- A replaceable front tooth for a model jaw, scaled by students until worn.
- The same part serves left and right of the midline.
- It stands on its root's end in a resin socket. The biting edge must be 24.5 mm from that stop, along the axis.
- The crown has about 9 mm along the arch, between its twin and the next tooth.
- At the stop, the next root's axis is only 5.4 mm away. About 1 mm of resin must remain between the sockets.
- An M2 screw enters along the axis from the root's end and reaches 5 mm in.
- The bone supports the root up to 5 mm below the neck.
- 20 N at the edge, in any direction. The tooth must not go in backward.
- 12,000 a year, plus spares.

Scaling asks for a hard surface, and the numbers for a cheap one, so the tooth is compression moulded in melamine, then drilled and tapped.

The crown is 8.8 mm wide, 7 mm deep and 10.5 mm long, and symmetric, so one mould serves both sides. The root ends in a straight six-sided peg, 4.4 mm wide, 5.4 mm deep and 9.5 mm long. The width is what the 5.4 mm between roots allows. The peg narrows toward the tongue, so it won't enter backward, and its flats keep the tooth from spinning as the screw turns.

The 1.6 mm core hole is 7 mm deep and tapped M2 for 6 mm, so the screw never bottoms. At least 1.1 mm of resin stays round the thread. At the bone, 20 N acting 15.5 mm away gives 310 N·mm, or about 26 MPa. The thread must not be overtightened.

The part in CadQuery (millimetres):

```python
"""Upper central incisor."""

import math
import cadquery as cq

WIDTH, DEPTH, CROWN, LENGTH = 8.8, 7, 10.5, 24.5
ROOT_WIDTH, ROOT_LIP, ROOT_TONGUE, ROOT_CORNER, ROOT_LENGTH = 4.4, 2.7, 2.7, 1.2, 9.5
PEG_LIP, PEG_TONGUE = 0.95, 0.72  # shares of the peg's width at its corners
# rings as shares of the crown: height, width, lip side, tongue side
INCISOR = [(0, 0.74, 0.88, 0.88), (0.2, 0.86, 1, 1), (0.45, 0.96, 0.9, 0.66),
           (0.72, 1, 0.63, 0.33), (0.92, 0.97, 0.37, 0.19), (1, 0.86, 0.18, 0.1)]
FULLNESS = 0.68  # of a tooth's section; 0.55 would be an ellipse
ROOT_THREAD, ROOT_TAPPED, ROOT_CORE, ROOT_DRILLED = 2, 6, 1.6, 7  # M2 x 0.4


def quarters(side, lip, tongue):
    """The corners of a box that reaches (to each side, to the lip, to the tongue) from the axis, in turn."""
    return (side, tongue), (-side, tongue), (-side, -lip), (side, -lip)


def ring(z, side, lip, tongue):
    """A rounded oval."""
    quarter = [(1, 0), (1, FULLNESS), (FULLNESS, 1), (0, 1)]
    edges = []
    for x, y in quarters(side, lip, tongue):
        poles = [cq.Vector(x * a, y * b, z) for a, b in quarter]
        edges.append(cq.Edge.makeBezier(poles if x * y > 0 else poles[::-1]))
    return cq.Wire.assembleEdges(edges)


def peg_ring(z):
    """The section of a root's peg: six flats, and round corners."""
    edges = []
    for x, y in quarters(ROOT_WIDTH / 2, ROOT_LIP, ROOT_TONGUE):
        inset = (1 - (PEG_TONGUE if y > 0 else PEG_LIP)) * math.copysign(ROOT_WIDTH / 2, x)
        corners = [cq.Vector(x, 0, z), cq.Vector(x - inset, y, z), cq.Vector(0, y, z)]
        path = cq.Wire.makePolygon(corners if x * y > 0 else corners[::-1])
        edges += path.fillet(ROOT_CORNER).Edges()
    return cq.Wire.assembleEdges(edges)


rings = [ring(LENGTH - (1 - high) * CROWN, wide * WIDTH / 2, lip * DEPTH / 2, tongue * DEPTH / 2)
         for high, wide, lip, tongue in INCISOR]

# The neck is the crown's first ring, each quarter in three parts like the peg's
neck_edges = []
for edge in rings[0].Edges():
    cuts = [0, edge.paramAt(1 / 3), edge.paramAt(2 / 3), 1]
    neck_edges += [edge.trim(start, end) for start, end in zip(cuts, cuts[1:])]
neck = cq.Wire.assembleEdges(neck_edges)

peg = cq.Solid.extrudeLinear(peg_ring(0), [], cq.Vector(0, 0, ROOT_LENGTH))
flare = cq.Solid.makeLoft([peg_ring(ROOT_LENGTH), neck], True)
crown = cq.Solid.makeLoft(rings)

# Stands on the root's flat end, the lip side toward -y
result = (
    cq.Workplane(obj=peg)
    .union(cq.Workplane(obj=flare))
    .union(cq.Workplane(obj=crown))
    .faces("<Z")
    .workplane(origin=(0, 0, 0))
    .cboreHole(ROOT_CORE, ROOT_THREAD, ROOT_TAPPED, ROOT_DRILLED)
)
```
